A disk drive's top disk drags air round with it at 7,200 rpm, and the stirred air shakes the heads. We need a still surface close above that disk. Measure from the spindle's axis and the disk's upper face.

1. The disk is 95 mm across. Stay 0.4 to 0.6 above it.
2. Supports: three, 0.5 above the disk face, at radius 51.5 and angles 41°, −47° and 216°. Each takes an M2 screw with a head 4.5 across and 0.8 high.
3. Nothing, screw heads included, may stand more than 3 above the disk face.
4. The case's wall runs round the disk at radius 48.4 and opens into a pocket at each support. The pockets at 41° and 216° reach out to x 47.7 and −47.7. The lower wall of the one at 41° runs through (37, 23.1), (41.8, 30.3) and (48, 34.8). Between this pocket and the arm there is no wall round the disk. The pocket at −47° is bounded by (36, −25.4), (43.3, −33.9), (35.3, −42.9) and (31.5, −40.2). These corners are rounded at 2.
5. An arm passes at this level. It pivots at (14.5, 55.6), tapers from 16 to 4.6 wide, reaches 52 and points between 193° and 234°. The yoke of its magnets also stands at this level: from y 39.5 up between x 38.6 and 46.6, from y 42.6 up between x 25.7 and 38.6, and from y 58 up elsewhere.
6. A filter, 19 × 1.6, stands at (−30.6, −40.3), turned −41°, and rises 0.8 above the disk face.
7. Yearly need: 2,000,000.

The part has to stay flat half a millimetre above a spinning disk while it rests on three supports. A 2 mm sheet of aluminium 5052-H32 does that, and stamping suits a flat outline at this volume.

Its blade is a crescent, 15 mm wide, from radius 32.3 to 47.3. It covers about 220° of the rim and leaves the arm's sweep open. The two inner tips are rounded, at 5 and 3 mm.

Three tabs run out to the screws. Left at 2 mm, they would put the screw heads 3.3 above the disk, over the limit. They are therefore milled to 1.2 mm from above, and the 0.8 mm heads finish level with the blade, 2.5 above the disk. The underside stays in one plane, so it rests straight on the supports. One tab is notched for the filter, which reaches 0.3 mm above that plane.

CAD program (CadQuery, mm):

```python
"""Damper.

x and y run from the spindle's axis; z = 0 is the underside, 0.5 above the disk's upper face.
SPINDLE and FILTER_AT alone are measured from the middle of the drive's base.
"""

from math import cos, radians, sin
import cadquery as cq

SPINDLE = cq.Vector(0, -22.6)
DAMPER_IN = 32.3
DAMPER_OUT = 47.3
DAMPER_T = 2
TAB_T = 1.2
DAMPER_SCREW_R = 51.5
DAMPER_ANGLES = (41, -47, 216)
DAMPER_OPENING = [(23.5, 52), (-55, 52), (-55, -40), (-31, -4), (0, 0), (6.8, 26.5)]
DAMPER_TIPS = [((8, 31), 5), ((-32, -5), 3)]
DAMPER_TABS = [[(23, 40, 0), (27.5, 41.3, 2), (35, 37.2, 3), (41, 38.5, 2), (46.8, 38.5, 1), (46.8, 35.3, 1.5), (41, 31.3, 3), (38, 26, 0), (33, 30, 0)],
               [(36.5, -28, 0), (42, -34, 2), (35.2, -41.8, 2), (29, -36, 0)],
               [(-41.3, -21, 0), (-45, -25, 3), (-45, -32, 3), (-38, -37.6, 1), (-33.3, -32, 0)]]
TOOL_HOLES, TOOL_HOLE_D = [(42.5, 36.3), (37.8, -33.5), (-42.6, -25.4)], 1.8
FILTER_AT = cq.Vector(-30.6, -62.9)
FILTER_ANGLE = -41
FILTER = (19, 1.6, 9)
M2_HOLE = 2.2


def polar(radius, angle):
    return (radius * cos(radians(angle)), radius * sin(radians(angle)))


DAMPER_HOLES = [polar(DAMPER_SCREW_R, a) for a in DAMPER_ANGLES]


def round_corner(body, x, y, radius):
    """Fillet the upright edge nearest to (x, y)."""
    nearest = cq.selectors.NearestToPointSelector((x, y, 0))
    return body.edges("|Z").edges(nearest).fillet(radius)


def rounded(corners):
    """A tab through corners (x, y, radius)."""
    tab = cq.Workplane("XY").polyline([c[:2] for c in corners]).close().extrude(TAB_T)
    for x, y, radius in corners:
        if radius:
            tab = round_corner(tab, x, y, radius)
    return tab


def plate(place, length, width, radius, turn=0):
    return (
        cq.Workplane("XY")
        .rect(length, width)
        .extrude(TAB_T)
        .edges("|Z")
        .fillet(radius)
        .rotate((0, 0, 0), (0, 0, 1), turn)
        .translate(place)
    )


def crescent():
    """The damper's blade, open where the arm swings."""
    opening = cq.Workplane("XY").polyline(DAMPER_OPENING).close().extrude(DAMPER_T)
    blade = (
        cq.Workplane("XY")
        .circle(DAMPER_OUT)
        .circle(DAMPER_IN)
        .extrude(DAMPER_T)
        .cut(opening)
    )
    for tip, radius in DAMPER_TIPS:
        blade = round_corner(blade, *tip, radius)
    return blade


def holes(places, diameter):
    return cq.Workplane("XY").pushPoints(places).circle(diameter / 2).extrude(DAMPER_T)


filter_slot = plate(FILTER_AT - SPINDLE, FILTER[0] + 0.6, 2, 0.9, FILTER_ANGLE)

damper = crescent()
for corners in DAMPER_TABS:
    damper = damper.union(rounded(corners).cut(filter_slot))

damper = damper.cut(holes(DAMPER_HOLES, M2_HOLE)).cut(holes(TOOL_HOLES, TOOL_HOLE_D))

result = damper
```
